At the tip of a camera crane's boom a toothed half wheel turns into a housing, just where hands hold on to steady the camera. This part keeps fingers out of the teeth on the front side. The datum is the wheel's axis; angles rise from straight ahead.

- Wheel: tip radius 110.3 mm, 22 mm wide. A plate 44 mm wide turns with it, reaching a radius of 109.4 mm.
- Housing front: an upright sheet face 57 mm ahead of the axis. Two M4 screws enter it 155.3 mm above the axis, 20 mm to each side.
- At full swing the camera head comes up from below to about 17°, and the plate's front end to about 44°.
- Load: a hand leaning on it. Grease may drip on it.
- The guard must come off from the front with the head in place.
- 12 a year.

The teeth are dangerous where they run under the housing, so the guard is a plain lip that closes the gap over them there, and ends at 57°. An arched roof down to 23° would cover more teeth, and still stop about 6° short of the head at full swing. But those 6° leave only 8 mm between head and arch, and the plate's end would sweep past the arch's edge 4.6 mm away. A finger needs 25 mm, so the long arch could crush one. The lip stays 26.8 mm clear of the plate at full swing, so it can be rigid. Below it the teeth turn bare, and can still scrape a finger.

The lip's inside radius is 114 mm. This leaves 3.7 mm over the teeth, too little for a finger. At 52 mm wide it overhangs the wheel by 15 mm on each side. The sides stay open, which is its weak spot.

The lip is at least 4 mm thick, and its outside slopes up to a flat 3 mm tongue. This runs up the housing's face and takes the two M4 screws, so the guard comes off forward. It is too limp for the long arch, which would hang 52 mm below the screws. With PA12 at 1700 N/mm² and a section of 117 mm⁴, 25 N pressing 35 mm ahead of the tongue would turn its foot by 25 × 35 × 52 / (4 × 1700 × 117) = 0.057 rad. The arch's end, some 70 mm away, would then sink 4 mm, on to the teeth, and a leaning hand presses far harder. On the short lip the hand has a lever of 11 mm at most, about the housing sheet's lower edge, 48 mm below the screws. Even 200 N then turn the foot by only 200 × 11 × 48 / (4 × 1700 × 117) = 0.13 rad. The lip's end, 13 mm away, moves less than 2 mm, and stays off the teeth.

PA12 stands up to grease and knocks. Sintering makes lip and tongue in one piece without a mould.

The part in CadQuery (millimetres):

```python
"""Wheel guard. Covers the teeth where they run into the nose. It is rigid, and ends a finger's width (25) short of the head plate at full tilt"""

import math
import cadquery as cq

T2 = 2.28
T13 = 12.7
CLEAR = {3: 3.6, 4: 4.5, 5: 5.5, 6: 6.6, 8: 9, 10: 11, 12: 13.5, 16: 17.5}  # ISO 273
NORMAL_MODULE = 2.5
WHEEL_TEETH = 86
WORM_PD = 35
LEAD_ANGLE = math.degrees(math.asin(NORMAL_MODULE / WORM_PD))
WORM_MODULE = NORMAL_MODULE / math.cos(math.radians(LEAD_ANGLE))  # along the worm
WORM_V = (WORM_MODULE * WHEEL_TEETH + WORM_PD) / 2
WORM_SPAN = 42
WHEEL_GUARD_R, WHEEL_GUARD_W, WHEEL_GUARD_END = (114, 118), 52, 57  # radius inside and outside, width, and the angle where the lip ends


def polar(r, degrees):
    return r * math.cos(math.radians(degrees)), r * math.sin(math.radians(degrees))


def both(size, about=0):
    return about - size, about + size


COVER_SCREWS = both(20)
WORM_BLOCK_V = (WORM_V - 12, WORM_V + 30)

inside, outside = WHEEL_GUARD_R
face, top = WORM_SPAN + T13 + T2, WORM_BLOCK_V[1] + 8
lip = polar(outside, WHEEL_GUARD_END)  # from here the outside slopes up to the tongue
face_angle = math.degrees(math.acos(face / inside))  # where the inside radius meets the face

guard = (
    cq.Workplane("XY")
    .moveTo(*polar(inside, WHEEL_GUARD_END))
    .lineTo(*lip)
    .lineTo(face + 3, lip[1] + 8)
    .lineTo(face + 3, top)
    .lineTo(face, top)
    .lineTo(*polar(inside, face_angle))
    .threePointArc(polar(inside, (WHEEL_GUARD_END + face_angle) / 2), polar(inside, WHEEL_GUARD_END))
    .close()
    .extrude(WHEEL_GUARD_W / 2, both=True)
)

screws = (
    cq.Workplane("YZ", origin=(face, 0, 0))
    .pushPoints([(WORM_BLOCK_V[1], z) for z in COVER_SCREWS])
    .circle(CLEAR[4] / 2)
    .extrude(3)
)

result = guard.cut(screws)
```
